Datum: floor under the axle's middle; x outward, y rearward, z up, in mm.
- Dark lower side skin of a robot floor scrubber. It covers the drive wheel (150 diameter, out to x 287) down to 40–60 above the floor.
- Fixing points, M6, facing outward (x, y, z): 209, −200, 230; 209, 110, 240; 213, 110, 416; 79.5, 165, 675.
- A squeegee swings under the rear. At full swing it passes under the skin from y 94 back, up to z 88 when lifted. Behind y 120, nothing below z 110.
- An air filter cassette comes out sideways through y 102–178, z 509–555. A lift-off door, about 126 × 102 (y 67–193, z 497–599), covers it, flush with the skin. Its two 10 mm magnets have their faces at 253, 79, 520 and 191, 166, 587, looking inward.
- A service cover ahead hangs on an upright 3 mm pin at x 311.5, y −58. Its knuckle fills z 72–115.
- Body half width: 305 at z 325, 297 at z 500. Silver shells adjoin above, and a dark rear shell behind, at x 150.
- Trolley knocks, water, detergent. 3,000 a year.

The wheel stands out almost as far as the body, so the lower panel is raised by 7 mm and flares into a skirt of about 320 mm half width. Its edge runs 50 mm above the floor past the wheel, then climbs to 156 mm to leave the squeegee free.

ABS coloured through hides scratches that would show on paint, and saves the painting. The shell is injection-moulded, 3.5 mm thick, in a tool that opens sideways. The four screw wells, the doorway and the door's seat all point that way. Three wells bear on the frame; the fourth reaches deep inside to hold the upper rear corner.

The doorway is about 95 × 71 mm, and passes the cassette with room for a hand's wobble. Round it the skin steps back, so that the door lies flush, and two small wells take steel discs for its magnets.

Two ears hold the cover's pin above and below its knuckle. Their hole runs upright, across the tool's opening, so it is drilled afterwards.

The model, in FreeCAD:

```python
"""Side shell left."""

import math
import FreeCAD as App
import Part
from FreeCAD import Vector

FAR = 1200  # beyond every piece
SCREW_HOLE_D = 6.6  # clearance hole for M6, ISO 273 medium
X, Z = Vector(1, 0, 0), Vector(0, 0, 1)
SHELF_T = 4
SHELF_SCREW_Z = 416
FRAME_X = 209
UPRIGHT_X = 63
UPRIGHT_Y = 165
UPRIGHT_W = 30
RIVET_HEAD = 1.5
WAIST_Y = -65  # the widest line
BODY = [(150, 308, -417, 277), (325, 305, -408, 271), (500, 297, -393, 261), (675, 281, -371, 246), (850, 259, -341, 226), (1025, 231, -304, 202)]
FULL = (2.27, 2.15)  # how full the front and the rear of a section are; 2 is an ellipse
WALL, SEAM_GAP = 3.5, 1
SHELL_Z = 190  # lower edge of the shell ahead of the skirt
ARCH = [(-278, 150), (-225, 330), (-120, 500), (40, 660), (200, 775), (320, 820)]  # y, z: silver above, dark below
HAUNCH = [(-92, 150), (-70, 280), (0, 390), (130, 470), (330, 482), (520, 460)]  # y, z of the raised panel's edge
HAUNCH_H = 7
SKIRT = [(40, 321, -440, 299), (180, 317, -436, 294), (222, 298, -410, 266)]
SKIRT_EDGE = [(-80, 190), (-80, 50), (62, 50, 20), (98, 112, 60), (160, 156, 60), (400, 156)]  # y, z
REAR_SEAM_X = 150
SIDE_SCREWS = [(FRAME_X, -200, 230), (FRAME_X, 110, 240), (FRAME_X + SHELF_T, 110, SHELF_SCREW_Z)]  # where the wells meet the frame
SIDE_TIP = (UPRIGHT_X + UPRIGHT_W / 2 + RIVET_HEAD, UPRIGHT_Y, 675)  # a fourth well reaches the upright
SIDE_CAP, SIDE_CAP_D, SEAM_DEPTH = (50, 315), 48, 0.8  # y, z of the round panel in each haunch
DOOR, DOORWAY = (66, 194, 496, 600), (92, 187, 503, 574)
DOOR_MAGNETS = [(253, 79, 520), (191, 166, 587)]
DOOR_R, DOOR_PLAY, DOOR_POST_D, STRIKE_T = 20, 0.3, 14, 1.5
COVER_PIN, COVER_PIN_D, COVER_TAB = (311.5, -58), 3, (72, 115)


def outline(x, corners):
    """A closed wire across x through corners (y, z) or (y, z, radius)."""
    points = [Vector(x, c[0], c[1]) for c in corners]
    bends = []
    for k, corner in enumerate(corners):
        p = points[k]
        radius = corner[2] if len(corner) > 2 else 0
        if not radius:
            bends.append([p])
            continue
        back = (points[k - 1] - p).normalize()
        ahead = (points[(k + 1) % len(points)] - p).normalize()
        half = back.getAngle(ahead) / 2
        reach = radius / math.tan(half)
        middle = (back + ahead).normalize() * (radius / math.sin(half) - radius)
        bends.append([p + back * reach, p + middle, p + ahead * reach])
    edges = []
    for bend, following in zip(bends, bends[1:] + bends[:1]):
        if len(bend) == 3:
            edges.append(Part.Arc(*bend).toShape())
        edges.append(Part.LineSegment(bend[-1], following[0]).toShape())
    return Part.Wire(edges)


def oblong(x, y0, y1, z0, z1, radius=0):
    return outline(x, [(y0, z0, radius), (y1, z0, radius), (y1, z1, radius), (y0, z1, radius)])


def blend(wires, ruled=True):
    return Part.makeLoft(wires, True, ruled, False, 8)


def drafted(start, length, d, degrees):
    """A cone along x that widens outward."""
    return Part.makeCone(d / 2, d / 2 + length * math.tan(math.radians(degrees)), length, start, X)


def girth(z, half, front, rear, inset=0):
    """A level section of the body. The curve starts at the nose."""
    points = []
    for k in range(12, 36):
        s, c = math.sin(k * math.pi / 12), math.cos(k * math.pi / 12)
        n = FULL[c > 0]
        r = (abs(s) ** n + abs(c) ** n) ** (-1 / n)
        length = rear - WAIST_Y if c > 0 else WAIST_Y - front
        points.append(Vector(-(half - inset) * r * s, WAIST_Y + (length - inset) * r * c, z))
    curve = Part.BSplineCurve()
    curve.interpolate(Points=points, PeriodicFlag=True, Parameters=[float(k) for k in range(25)])
    return Part.Wire([curve.toShape()])


def body(inset=0):
    return blend([girth(*row, inset) for row in BODY], ruled=False)


def under(x, curve, grow=0):
    """The area behind and below a curve in the side view, drawn across x."""
    points = [Vector(x, y - 0.7 * grow, z + 0.7 * grow) for y, z in curve]
    spline = Part.BSplineCurve()
    spline.interpolate(points)
    first, last = points[0], points[-1]
    rest = Part.makePolygon([last, Vector(x, last.y, 0), Vector(x, first.y, 0), first])
    return Part.Face(Part.Wire([spline.toShape()] + rest.Edges))


def under_arch():
    """The side view drawn through the left flank, on a slant that gives its edges draft."""
    way = Vector(1, -0.015, 0.015)
    return under(315, ARCH).translated(way * -290).extrude(way * 340)


def haunch(inset=0):
    """The raised lower panel, which flares into the skirt over the wheels."""
    skirt = blend([girth(z - inset / 3, half, front, rear, inset) for z, half, front, rear in SKIRT])
    return body(inset - HAUNCH_H).fuse(skirt).removeSplitter()


def raised(grow):
    """The zone of the raised panel, with its bevelled edge."""
    bevel = Vector(1, 0.8, -0.5)
    return under(305, HAUNCH, grow).translated(bevel * -200).extrude(bevel * 240)


def skirt_zone(grow):
    return Part.makeBox(300, 490, SHELL_Z - 3 + grow, Vector(100, -90, 0))


def door_zone(frame, grow=0, radius=DOOR_R):
    """A frame drawn through the left flank, with draft."""
    y0, y1, z0, z1 = frame
    return blend([oblong(x, y0 - g, y1 + g, z0 - g, z1 + g, radius + g) for x, g in ((150, grow - 2), (330, grow + 1))])


def edge(x, flare):
    """The outline of the flank, flared about z = 300."""
    corners = [(-400, SHELL_Z), *SKIRT_EDGE, (400, FAR), (-400, FAR)]
    return outline(x, [(y * flare, 300 + (z - 300) * flare, *r) for y, z, *r in corners])


pin_x, pin_y = COVER_PIN


def ear(z):
    return blend([
        oblong(pin_x - 7, pin_y - 7, pin_y + 7, z - 2, z + 2),
        oblong(pin_x + 13, pin_y - 10, pin_y + 10, z - 2.3, z + 2.3),
    ])


strikes = [Vector(*p) - X * STRIKE_T for p in DOOR_MAGNETS]
screws = [Vector(*p) for p in [*SIDE_SCREWS, SIDE_TIP]]

# the room inside the shell
room = body(WALL)
room = room.fuse(haunch(WALL).common(raised(-1.5).fuse(skirt_zone(-1)).removeSplitter())).removeSplitter()
wells = [drafted(p, 130, 20, 1.5) for p in screws]  # screw wells whose floors bear at the points
room = room.cut(wells + [ear(COVER_TAB[0] - 3.6), ear(COVER_TAB[1] + 3.6)])
room = room.cut(door_zone(DOOR, 2.5).cut(body(WALL + DOOR_PLAY + 2.5)))  # the door's rebate
room = room.cut([drafted(p - X * 3, 50, 20, 1.5) for p in strikes])

shell = body()
shell = shell.fuse(haunch().common(raised(0).fuse(skirt_zone(0)).removeSplitter())).removeSplitter()
shell = shell.cut(room)

# window between the ears
g = 30 * math.tan(math.radians(0.7))
shell = shell.cut(blend([
    oblong(300, -100, pin_y + 9, COVER_TAB[0] - 0.8, COVER_TAB[1] + 0.8),
    oblong(330, -100, pin_y + 9 + g, COVER_TAB[0] - 0.8 - g, COVER_TAB[1] + 0.8 + g),
]))

# the left flank, with the well that reaches the upright
seam_x = REAR_SEAM_X + SEAM_GAP / 2
flank = blend([edge(325, 1), edge(125, 1.03)]).common(Part.makeBox(400 - seam_x, 800, FAR, Vector(seam_x, -400, 0)))
flank = flank.fuse(Part.makeCylinder(15, 80, Vector(*SIDE_TIP) - X, X)).removeSplitter()
shell = shell.common(flank)
shell = shell.common(under_arch())

# round panel
shell = shell.cut(drafted(Vector(270, *SIDE_CAP), 50, SIDE_CAP_D, 3).cut(body(SEAM_DEPTH - HAUNCH_H)))

# bores and screw holes of the wells
shell = shell.cut([drafted(p + X * 3, 140, 14.5, 1.5) for p in screws])
shell = shell.cut([Part.makeCylinder(SCREW_HOLE_D / 2, 8, p - X * 4, X) for p in screws])

# door recess, doorway and magnet posts
shell = shell.cut(door_zone(DOOR).cut(body(WALL + DOOR_PLAY)))
shell = shell.cut([door_zone(DOORWAY, radius=12)] + [drafted(p, 50, DOOR_POST_D + 0.5, 1.5) for p in strikes])

# cover pin
shell = shell.cut(Part.makeCylinder(COVER_PIN_D / 2, 60, Vector(pin_x, pin_y, sum(COVER_TAB) / 2 - 30), Z))

result = shell
Part.show(result)
```
